A plasma torch hangs from a small slide so that it can rise when it touches the sheet. Design the plate between slide and torch clamp. Datum: middle of the slide carriage's front face, z up.

- Carriage: M3 threads, 3.5 mm deep, at x ±10, z ±10.
- Clamp, with a 4 mm pad from z −118 to −78 on the plate's front: M5 screws from behind at x ±7, z −104. The torch's axis is 67 mm ahead of the datum.
- A fixed 4 mm pin reaches 6 mm forward at x 17.5. It stands at z 10 while the torch hangs, and must limit the rise to 6 mm.
- A 4 mm dowel at x −19.6, z 25.6 works the touch switch.
- Room: x ±42, up to z 37, and 11.5 mm forward including the pad.

In a crash the lifter presses the torch down with 250 N. 500 a year.

One flat plate can carry torch, stop and switch dowel, so their positions depend on a single piece. It is 70 x 149.6 mm, from the pad's lower edge to 6 mm above the dowel.

In a crash 250 N acts about 64 mm ahead of the plate's middle, or 16 N m. At the lower M3 screws, with both counterbores taken off the width, a 6 mm plate sees 16,000 / (57 × 6² / 6) = 47 MPa. That is safe in 6061-T6, and plate and pad together use 10 of the 11.5 mm.

The float's stop is a slot 5 mm wide and 10 long. Around a 4 mm pin that leaves exactly 6 mm of travel, and the hanging torch rests on the slot's upper end.

Counterbores 3 mm deep sink the M3 x 6 heads and let the screws enter the carriage by 3 mm, short of the bottom. The dowel's hole is reamed to 3.98 mm for a press fit. The plate is milled and black anodised.

The model, in build123d:

```python
"""Float plate. Lying on its back, y up from its lower edge."""

from build123d import *

BOTH = (-1, 1)
CUT = Mode.SUBTRACT
CLEAR = {2: 2.4, 3: 3.4, 4: 4.5, 5: 5.5, 6: 6.6, 8: 9, 12: 13}  # clearance holes
HEAD_ROOM = {3: 6.5, 4: 8, 5: 10, 6: 13}  # counterbores
LIFTER_LOW = 1096
LIFTER_FOOT_T = 12
DOWEL_HOLE = 3.98
LIFT_DOWN = 40
BLOCK_Z = LIFTER_LOW + LIFTER_FOOT_T + LIFT_DOWN
SWITCH_PRESSED = 13.6
FLOAT = 6
FLOAT_W = 70
FLOAT_T = 6
FLOAT_BLOCK_HOLES = [(sx * 10, sy * 10) for sy in BOTH for sx in BOTH]
FLOAT_BLOCK_Z = BLOCK_Z + 24
FLOAT_PIN = (17.5, BLOCK_Z + 34)
TOUCH_AT = (-27, BLOCK_Z + 34)
TOUCH_PIN = (TOUCH_AT[0] + 7.4, TOUCH_AT[1] + SWITCH_PRESSED + 2)  # the hanging torch holds the switch's roller pressed
CLAMP_Z = 1056
CLAMP_H = 24
CLAMP_SCREW_X = 7
PAD_Z = CLAMP_Z - 2


def boss(d, z0, z1, places=((0, 0, 0),), mode=Mode.ADD):
    with Locations(*places), Locations((0, 0, (z0 + z1) / 2)):
        Cylinder(d / 2, abs(z1 - z0), mode=mode)


def holes(d, depth, places):
    """Holes that go in against each place's z axis."""
    boss(d, -depth, 0, places, CUT)


def rounded(w, h, r, plane=Plane.XY, centres=((0, 0),)):
    with BuildSketch(plane) as sketch:
        with Locations(*centres):
            RectangleRounded(w, h, r)
    return sketch.sketch


FLOAT_SCREWS = [(x, FLOAT_BLOCK_Z + z) for z, x in FLOAT_BLOCK_HOLES]

high = TOUCH_PIN[1] + 6 - PAD_Z
with BuildPart() as plate:
    extrude(rounded(FLOAT_W, high, 3, centres=[(0, high / 2)]), FLOAT_T)
    with Locations(*[(x, z - PAD_Z, FLOAT_T) for x, z in FLOAT_SCREWS]):
        CounterBoreHole(CLEAR[3] / 2, HEAD_ROOM[3] / 2, 3)
    holes(CLEAR[5], FLOAT_T, [(s * CLAMP_SCREW_X, CLAMP_Z + CLAMP_H / 2 - PAD_Z, FLOAT_T) for s in BOTH])
    holes(DOWEL_HOLE, FLOAT_T, [(TOUCH_PIN[0], TOUCH_PIN[1] - PAD_Z, FLOAT_T)])
    with BuildSketch():
        with Locations((FLOAT_PIN[0], FLOAT_PIN[1] - FLOAT / 2 - PAD_Z)):
            SlotOverall(FLOAT + 4, 5, rotation=90)
    extrude(amount=FLOAT_T, mode=CUT)

result = plate.part
```
